This cap closes the back of a 35 mm square stepper motor and takes 135 N of rearward thrust from the rotor. All positions run forward from its rear face on the motor's axis. The stator, with a 20 mm bore, begins at 9 mm, and its windings and wires stand 4.7 mm back from there, in an octagonal former that reaches 15.2 mm from the axis at its flats and 16.4 mm at its corners. A ball bearing 16 mm outside and 5 mm wide rests at 3.75 mm; behind it a nut 7 mm across flats, fitted from the rear after the motor is closed, ends on a stud that reaches 0.55 mm. Four M3 tie screws with heads 4.9 mm wide and 1.9 mm high pull the motor together on a 26 mm square. On the left side a circuit board 10.4 mm wide comes out between 4.9 and 5.7 mm, under a 26 mm wide cover held by two M1.6 screws at 3.2 mm, 9 mm either side of centre. Build rate: 2,000 a year.

Thrust ends here, so the bearing gets a solid floor: its seat stops 3.75 mm from the rear face, and a 12 mm centre hole leaves a 2 mm wide ring under the outer race. The nut, 8.1 mm over its corners, passes through that hole.

The cap is die cast in A380 for the sake of its cored pocket, 5 mm deep round the boss, and then turned, drilled and tapped. A spigot of 19.98 mm centres it in the stator.

The board leaves through a notch 12 mm wide at the stator's face. The cast side has 1 degree of draft, on which a cover would rock, so a 26 mm wide land is milled square there, with two blind M1.6 holes. The tie screws sink into counterbores 2 mm deep, which keeps the rear face flush.

CAD program (CadQuery, mm):

```python
"""Rear cap. Origin at the rear face; z points to the stack, x to the right and y down."""

import math
import cadquery as cq

EDGE = 0.3  # chamfer on milled edges and at the mouths of seats
BURR = 0.15  # chamfer at the mouths of screw holes
TAP_DRILL = {1.6: 1.25, 3: 2.5}
M3_CLOSE = 3.2
M3_CBORE = 6
SMALL_TAP, SMALL_DRILL = 2.6, 3.2  # M1.6 holes
FRAME = 35
HOLE_SQUARE = 26
FRONT_L, STACK_L, REAR_L = 8, 17, 9
MOTOR_L = FRONT_L + STACK_L + REAR_L
CAP_CORNER, CAP_CORNER_R, CAP_EDGE, CAP_DRAFT, TIE_CBORE_DEPTH = 2.3, 1, 0.5, 1, 2
POCKET_FLAT, POCKET_DEPTH, POCKET_DRAFT, POCKET_R, BOSS_D = 15.7, 5, 3, 0.8, 20.8
SPIGOT_H = 0.8
SPIGOT_PLAY = 0.02
REAR_HOLE, NOTCH_W = 12, 12
TIE_SPOTS = [(x * HOLE_SQUARE / 2, y * HOLE_SQUARE / 2) for x, y in ((1, 1), (-1, 1), (-1, -1), (1, -1))]
STATOR_BORE = 20
POLES = 8
CUP_L = 6.5
MAGNET_T = 1.5
STACK_Y = -FRONT_L - STACK_L / 2  # middle of stator and rotor
ROTOR_HALF = CUP_L + MAGNET_T / 2
MOTOR_BEARING = (8, 16, 5, 10.6)  # 688
JOURNAL_D, SEAT_D, BEARING_W = MOTOR_BEARING[:3]
SHOULDER_L = 1.5
STEP_Y = STACK_Y - ROTOR_HALF - SHOULDER_L
REAR_BEARING_Y = STEP_Y - BEARING_W
REAR_SEAT_Z = REAR_BEARING_Y + MOTOR_L
COVER_W = 26
COVER_SCREWS = [(3.2, -9), (3.2, 9)]


def slope(degrees):
    return math.tan(math.radians(degrees))


def octagon(flat):
    """Eight flats square to the poles, each this far from the axis."""
    radius = flat / math.cos(math.pi / POLES)
    angles = [(2 * i + 1) * math.pi / POLES for i in range(POLES)]
    return [(radius * math.cos(a), radius * math.sin(a)) for a in angles]


def cap_section(below):
    """A cap's outline, this far from its face on the stack."""
    side = FRAME - 2 * below * slope(CAP_DRAFT)
    return (
        cq.Sketch()
        .rect(side, side)
        .vertices()
        .chamfer(CAP_CORNER - 0.6 * below * slope(CAP_DRAFT))
        .reset()
        .vertices()
        .fillet(CAP_CORNER_R - below * slope(CAP_DRAFT))
        .reset()
    )


def cap_pocket(length):
    """The cored room for the coils' ends, round the bearing boss, in a cap of this length."""
    floor, narrowing = length - POCKET_DEPTH, POCKET_DEPTH * slope(POCKET_DRAFT)
    boss = cq.Solid.makeCone(BOSS_D / 2 + narrowing, BOSS_D / 2, POCKET_DEPTH, pnt=cq.Vector(0, 0, floor))
    return (
        cq.Workplane("XY", origin=(0, 0, floor))
        .polyline(octagon(POCKET_FLAT - narrowing))
        .close()
        .workplane(offset=POCKET_DEPTH)
        .polyline(octagon(POCKET_FLAT))
        .close()
        .loft()
        .cut(cq.Workplane(obj=boss))
        .faces("<Z")
        .edges()
        .fillet(POCKET_R)
    )


def cap_body(length):
    """A cap's drafted outside, from its outer face at z = 0 to the stack."""
    outer, inner = cap_section(length), cap_section(0)
    return cq.Workplane("XY").placeSketch(outer, inner.moved(cq.Location((0, 0, length)))).loft()


def spigot(length):
    """Centres a cap in the stator's bore."""
    return (
        cq.Workplane("XY", origin=(0, 0, length))
        .circle((STATOR_BORE - SPIGOT_PLAY) / 2)
        .extrude(SPIGOT_H)
        .faces(">Z")
        .edges()
        .chamfer(EDGE)
    )


def board_notch():
    """Where the junction board leaves the rear cap."""
    narrowing = 2 * POCKET_DEPTH * slope(POCKET_DRAFT)
    return (
        cq.Workplane("XY", origin=(-FRAME / 2, 0, REAR_L - POCKET_DEPTH))
        .rect(8 - narrowing, NOTCH_W - narrowing)
        .workplane(offset=POCKET_DEPTH)
        .rect(8, NOTCH_W)
        .loft()
    )


# milled land under the cable cover
land = cq.Workplane("XY", origin=(-FRAME / 2, 0, CAP_EDGE)).box(
    1, COVER_W, REAR_L - CAP_EDGE, centered=(False, True, False)
)

cap = (
    cap_body(REAR_L)
    .faces("<Z")
    .edges()
    .fillet(CAP_EDGE)
    .union(land)
    .cut(cap_pocket(REAR_L))
    .cut(board_notch())
    .union(spigot(REAR_L))
)

# seat of the 688 bearing, H7
cap = (
    cap.faces(">Z")
    .workplane(origin=(0, 0, 0))
    .cskHole(SEAT_D, SEAT_D + 2 * EDGE, 90, depth=REAR_L + SPIGOT_H - REAR_SEAT_Z)
)
cap = cap.faces(">Z").workplane(origin=(0, 0, 0)).hole(REAR_HOLE)

# tie screws
cap = (
    cap.faces("<Z")
    .workplane(origin=(0, 0, 0))
    .pushPoints(TIE_SPOTS)
    .cboreHole(M3_CLOSE, M3_CBORE, TIE_CBORE_DEPTH)
)
cap = (
    cap.faces("<Z")
    .edges("%CIRCLE")
    .filter(lambda e: abs(e.radius() - M3_CBORE / 2) < 1e-3)
    .chamfer(BURR)
)

# blind M1.6 threads for the cable cover
cover_spots = [(y, z) for z, y in COVER_SCREWS]
for d, depth in ((1.6, SMALL_TAP), (TAP_DRILL[1.6], SMALL_DRILL)):
    cap = cap.cut(
        cq.Workplane("YZ", origin=(-FRAME / 2, 0, 0)).pushPoints(cover_spots).circle(d / 2).extrude(depth)
    )

result = cap
```
